- Fixed shell of a small 90:1 gear actuator. Heights z run from the motor's flange along the drive axis, in mm.
- Motor: NEMA 17, pilot 22 × 2, four M3 on a 31 square; M3 × 6 screws, heads ending below z = 6.
- Fixed gear ring: diameter 55.8, z 5 to 10, four diagonal lugs 6 wide to radius 30, notches of diameter 6.4 round the motor screws' heads. It brings 3 N m.
- Two 50 × 65 × 7 bearings at z 12.9 to 19.9 and 23.1 to 30.1, up to 120 N radially. The rear outer ring also takes 100 N axially, both ways.
- Output disc turns from z = 31.
- Host: two M3 threads a side, 45 apart, at z = 21.5; screws up to 5 deep.
- A key must reach an M3 set screw on the shaft at z = 14.6 before the bearings go in.
- Room: 75 square. Air to 30 °C.
- 50 a year, cheap.

Fifty cheap shells with holes on every side suit printing in ABS, rear face down. Printed seats are too rough for bearings, so upright faces carry 0.1 mm of stock, and the three seats and the motor's holes are milled in one set-up, which keeps them coaxial.

The bearing seat is 64.91 mm, a 0.09 press. Its 62 mm shoulder touches only the outer ring. At 67 mm across, 1 mm of wall is left at the flats.

The host's threads lie level with the gap between the bearings. I use that: brass inserts go into 4.4 mm holes, 5 deep, and four of these continue as 2.5 mm holes. Set screws form threads there and stand in front of the rear outer ring.

The motor wall is 2.6 mm under the screw heads, which end at z = 5.6. The key gets a 3 mm side hole that the rear bearing covers. The press fit is lost near 38 °C; the set screws still hold the bearing axially.

CAD program (FreeCAD, mm):

```python
"""Housing."""

import FreeCAD as App
import Part
from FreeCAD import Vector
from math import radians, sqrt, tan

WIDTH = 67  # across the flats
DEPTH = 30
CORNER = 8  # cut from each corner at 45 degrees
FACET_ANGLE = 30  # of all sloping facets, to the axis
FRONT_FACET = 3.5  # depth of the facet at each front corner
REAR_FACET = 11  # depth of the facet at each rear corner
REAR_EDGE = 5  # depth of the facet along each rear edge
MOUNT_PITCH = 45  # between the two inserts of a side
MOUNT_SETBACK = 8.5  # of the inserts, behind the front face
MOUNT_HOLE_DEPTH = 5
DRILL_POINT = 118  # degrees; its cone leads the keeper screws in
MOTOR_WALL = 2.6  # under the motor screws' heads
FLOOR_Z = 5  # the fixed ring stands here
HEAD_ROOM = 6.4  # round the motor screws' heads
PILOT_BORE = 22.05  # takes the NEMA 17 pilot
SHOULDER_D = 62  # the shoulder bears on the outer ring only
KEEPER_PLAY = 0.1  # between the keeper screws and each bearing's outer ring
KEY_HOLE, KEY_ANGLE = 3, -75  # in the side toward -y, for the shaft screw's key; the rear bearing closes it
LEAD_IN = 0.5
EDGE_BREAK = 0.3
PRESS = 0.09  # interference of the bearing seat, on the diameter
SLIP = 0.5  # play on printed faces, of which the stock takes 0.2
M3 = 3
M3_CLEAR = 3.4
M3_CORE = 2.5
FIXED_FACE = 4
LEDGE_T = 1
RING_D = 56  # seat of the fixed ring
LUGS, LUG_W, LUG_R = 4, 6, 30  # key the fixed ring in the housing
BEARING_D = 65
BEARING_W = 7
SHAFT_SCREW_Z = 14.6  # level of the shaft's set screw, and so of the key hole
INSERT_D = 4.4
SET_SCREW_L = 8
MOTOR_PITCH = 31
MOUNT_Z = DEPTH - MOUNT_SETBACK
BEARING_GAP = M3 + 2 * KEEPER_PLAY  # the keeper screws, on the inserts' axes, reach in here
SEAT_Z = MOUNT_Z - BEARING_GAP / 2 - BEARING_W
RING_TOP_Z = FLOOR_Z + LEDGE_T + FIXED_FACE
X, Y, Z = Vector(1, 0, 0), Vector(0, 1, 0), Vector(0, 0, 1)
ORIGIN = Vector(0, 0, 0)
MOTOR_SCREW_CENTRES = [(x * MOTOR_PITCH / 2, y * MOTOR_PITCH / 2) for x, y in ((1, 1), (-1, 1), (-1, -1), (1, -1))]
MOUNTS = [
    App.Placement(ORIGIN, App.Rotation(Z, side))
    * App.Placement(Vector(WIDTH / 2, way * MOUNT_PITCH / 2, MOUNT_Z), App.Rotation(Y, 90))
    for side in (0, 90, 180, 270)
    for way in (-1, 1)
]
KEEPERS = [place * App.Placement(Vector(0, 0, -MOUNT_HOLE_DEPTH), App.Rotation()) for place in MOUNTS[::2]]  # behind one insert of each side


def side_view(half, rear, front):
    """The housing between two opposite faces, with facets this deep at the rear and the front."""
    run = 1 / tan(radians(FACET_ANGLE))
    right = [(half - rear, 0), (half, rear * run), (half, DEPTH - front * run)] + ([(half - front, DEPTH)] if front else [])
    return right + [(-x, z) for x, z in reversed(right)]


def profile(points):
    """The face with these corners (x, z), in the XZ plane."""
    corners = [Vector(x, 0, z) for x, z in points]
    return Part.Face(Part.makePolygon(corners + corners[:1]))


across_corners = (WIDTH - CORNER) * sqrt(2)
flats, corners = side_view(WIDTH / 2, REAR_EDGE, 0), side_view(across_corners / 2, REAR_FACET, FRONT_FACET)
housing = Part.makeBox(WIDTH, WIDTH, DEPTH, Vector(-WIDTH / 2, -WIDTH / 2, 0))
for angle, view in ((0, flats), (90, flats), (45, corners), (135, corners)):
    prism = profile(view).translated(Vector(0, -WIDTH, 0)).extrude(Vector(0, 2 * WIDTH, 0))
    housing = housing.common(prism.rotated(ORIGIN, Z, angle))
housing = housing.removeSplitter()

# Seats of the two 6810 bearings and of the fixed ring
seat_r = (BEARING_D - PRESS) / 2
bore = profile([
    (0, 0),
    (PILOT_BORE / 2 + EDGE_BREAK, 0),
    (PILOT_BORE / 2, EDGE_BREAK),
    (PILOT_BORE / 2, FLOOR_Z),
    (RING_D / 2, FLOOR_Z),
    (RING_D / 2, RING_TOP_Z - LEAD_IN),
    (RING_D / 2 + LEAD_IN, RING_TOP_Z),
    (SHOULDER_D / 2, RING_TOP_Z),
    (SHOULDER_D / 2, SEAT_Z),
    (seat_r, SEAT_Z),
    (seat_r, DEPTH - EDGE_BREAK),
    (seat_r + EDGE_BREAK, DEPTH),
    (0, DEPTH),
]).revolve(ORIGIN, Z, 360)
housing = housing.cut(bore)
for i in range(LUGS):
    lug = Part.makeBox(LUG_R + SLIP, LUG_W + SLIP, RING_TOP_Z - FLOOR_Z, Vector(0, -(LUG_W + SLIP) / 2, FLOOR_Z))
    housing = housing.cut(lug.rotated(ORIGIN, Z, 45 + i * 360 / LUGS))

# Motor wall, NEMA 17
for x, y in MOTOR_SCREW_CENTRES:
    housing = housing.cut(Part.makeCylinder(M3_CLEAR / 2, FLOOR_Z, Vector(x, y, 0)))
    housing = housing.cut(Part.makeCylinder(HEAD_ROOM / 2, FLOOR_Z - MOTOR_WALL, Vector(x, y, MOTOR_WALL)))

# Holes for the mounting inserts
insert_hole = Part.makeCylinder(INSERT_D / 2, MOUNT_HOLE_DEPTH, Vector(0, 0, -MOUNT_HOLE_DEPTH))
for place in MOUNTS:
    housing = housing.cut(insert_hole.transformed(place.toMatrix()))

# Four of them go on into the bearing seat: the keeper screws form their threads here
point_h = INSERT_D / 2 / tan(radians(DRILL_POINT / 2))
keeper_hole = Part.makeCylinder(M3_CORE / 2, SET_SCREW_L, Vector(0, 0, -SET_SCREW_L))
drill_point = Part.makeCone(0, INSERT_D / 2, point_h, Vector(0, 0, -point_h))
for place in KEEPERS:
    housing = housing.cut(keeper_hole.transformed(place.toMatrix()))
    housing = housing.cut(drill_point.transformed(place.toMatrix()))

# Key hole
key_hole = Part.makeCylinder(KEY_HOLE / 2, WIDTH, Vector(0, 0, SHAFT_SCREW_Z), X)
housing = housing.cut(key_hole.rotated(ORIGIN, Z, KEY_ANGLE))

result = housing.removeSplitter()
Part.show(result)
```
